A catapult throws a survey drone by two of these, which hang from flat seats under its belly. The carriage's fork is 3.5 mm thick, takes a neck of 7 mm and passes heads up to 12 mm, and it pulls each one forward with 228 N at every launch, often with grit in the fork. An M3 screw comes down through the seat and reaches 5 mm below it; with two on each aircraft, 300 are needed a year.

The fork decides most of this: a spool with a 7 mm neck between two 12 mm flanges. I turn it from 7075-T6 bar, because the fork rubs the neck at each launch.

The flanges are 1.5 mm thick and the groove 4 mm wide, which gives the fork 0.5 mm of play for grit. That makes the stud 7 mm long, and short is good, since the pull tries to tip it off its seat. The force acts 2 mm from the upper end of the neck: 228 × 2 = 456 N mm on a 7 mm neck with a 3 mm thread through it, or 14 MPa.

The M3 thread runs right through, so it can be tapped from the seat in the same chucking before the piece is parted off. A worn stud comes off with one screw.

The part in build123d (millimetres):

```python
"""Catapult stud. A spool whose neck the fork of the catapult's carriage takes; tapped M3.
z = 0 is its free lower end, and z = 7 the face that meets the seat."""

from build123d import *

EDGE = 0.3  # chamfer on the outer rim of the upper flange
STUD_D, STUD_NECK_D, STUD_H, STUD_FLANGE = 12, 7, 7, 1.5


def turned(profile, mode=Mode.ADD):
    """Adds or cuts the solid of revolution about z of a profile of (radius, z)."""
    with BuildSketch(Plane.XZ) as half:
        Polygon(*profile, align=None)
    revolve(half.sketch, Axis.Z, mode=mode)


r, neck = STUD_D / 2, STUD_NECK_D / 2
with BuildPart() as stud:
    turned([(1.5, 0), (r, 0), (r, STUD_FLANGE), (neck, STUD_FLANGE), (neck, STUD_H - STUD_FLANGE), (r, STUD_H - STUD_FLANGE), (r, STUD_H - EDGE), (r - EDGE, STUD_H), (1.5, STUD_H)])

result = stud.part
```
